A bench machine stands on a welded steel shell, a channel open at both ends. This part closes the rear end and lets heat out.

Datum: middle of the shell's width, at its top and rear face; z up.
- The channel is 2 mm steel, 556 mm wide inside. Its floor lies at z = -88, with 2 mm inside bend radii.
- Each side wall returns inward at the top as a flange, 2 mm thick and reaching 18 mm from the outer face.
- An aluminium deck lies on z = 0. Two M4 screws come down through it at x = -92 and +92, 8 mm in from the rear face, and need threads here.
- A power supply stands inside from x = -47 to +167. Its top is at z = -58.
- Free vent area: at least 1,800 mm². Mains is inside, so no opening may be wider than 4 mm.
- Indoor use.
- 300 a year.

The wall has to fill the channel's end, give the deck two threads and vent the supply. I use 2 mm DC01, like the channel, because it welds to it cleanly. It is laser cut, bent once and powder coated after welding.

- **Outline:** 555.4 mm wide and 87.7 mm high, with 2 mm radii at the lower corners to follow the channel's bends. From 5 mm below the top it narrows to 523 mm, which leaves 0.5 mm beside each return flange. At the full 556 x 88 mm the wall would have no play, and a channel bent slightly narrow or shallow wouldn't take it. So both sides and the lower edge stand 0.3 mm clear of the channel, and the weld closes that gap. The wall is clamped for welding with its top level with the return flanges, because the deck lies on both.
- **Top flange:** 18 mm deep. It carries two 5.4 mm holes for M4 clinch nuts, since 2 mm of sheet is too thin for a good M4 thread. Their edges lie only 1.3 mm from the bend, which would pull them oval, so they are laser cut at 4 mm and drilled to 5.4 mm after bending.
- **Vents:** 24 upright slots of 3 x 31 mm at 8 mm pitch, centred at x = 60 over the supply. They reach from z = -60.5 to -29.5, nearly all above its top, where warm air collects. Each opens 91 mm², so together they give about 2,190 mm². The 5 mm bars between them keep the sheet stiff.

CAD program (CadQuery, mm):

```python
"""Rear wall."""

import cadquery as cq

CLINCH_HOLE = 5.4
WIDTH = 560
DEPTH = 590
SHELL_H = 90
SHEET, FLANGE = 2, 18
PLAY = 0.3  # at the channel's sides and floor; the weld closes it
EDGE = 8  # deck screws from the edge
REAR_SCREWS = [(x, DEPTH - EDGE) for x in (-92, 92)]
VENT_PITCH = 8
VENT_W = 3
VENT_H = 31
SUPPLY_AT = (60, 512)


def end_wall_outline(low, shoulder, top):
    """What the channel leaves free between its walls, bends and flanges."""
    inner, tongue = WIDTH / 2 - SHEET - PLAY, WIDTH / 2 - FLANGE - 0.5
    side = [(inner, low), (inner, shoulder), (tongue, shoulder), (tongue, top)]
    return side + [(-x, z) for x, z in reversed(side)]


low = SHEET - SHELL_H + PLAY

outline = (
    cq.Workplane("XZ")
    .workplane(offset=-1)
    .polyline(end_wall_outline(low, -2 * SHEET - 1, 1))
    .close()
    .extrude(FLANGE + 2)
    .edges("|Y")
    .edges("<Z")
    .fillet(SHEET)
)

wall = (
    cq.Workplane("YZ")
    .moveTo(0, low)
    .lineTo(0, -2 * SHEET)
    .tangentArcPoint((-2 * SHEET, 0), relative=False)
    .lineTo(-FLANGE, 0)
    .lineTo(-FLANGE, -SHEET)
    .lineTo(-2 * SHEET, -SHEET)
    .tangentArcPoint((-SHEET, -2 * SHEET), relative=False)
    .lineTo(-SHEET, low)
    .close()
    .extrude(WIDTH / 2, both=True)
    .intersect(outline)
)

vents = (
    cq.Workplane("XZ", origin=(SUPPLY_AT[0], 0, -SHELL_H / 2))
    .rarray(VENT_PITCH, 1, 24, 1)
    .slot2D(VENT_H, VENT_W, 90)
    .extrude(SHEET)
)

screws = (
    cq.Workplane("XY")
    .pushPoints([(x, y - DEPTH) for x, y in REAR_SCREWS])
    .circle(CLINCH_HOLE / 2)
    .extrude(-SHEET)
)

result = wall.cut(vents).cut(screws)
```
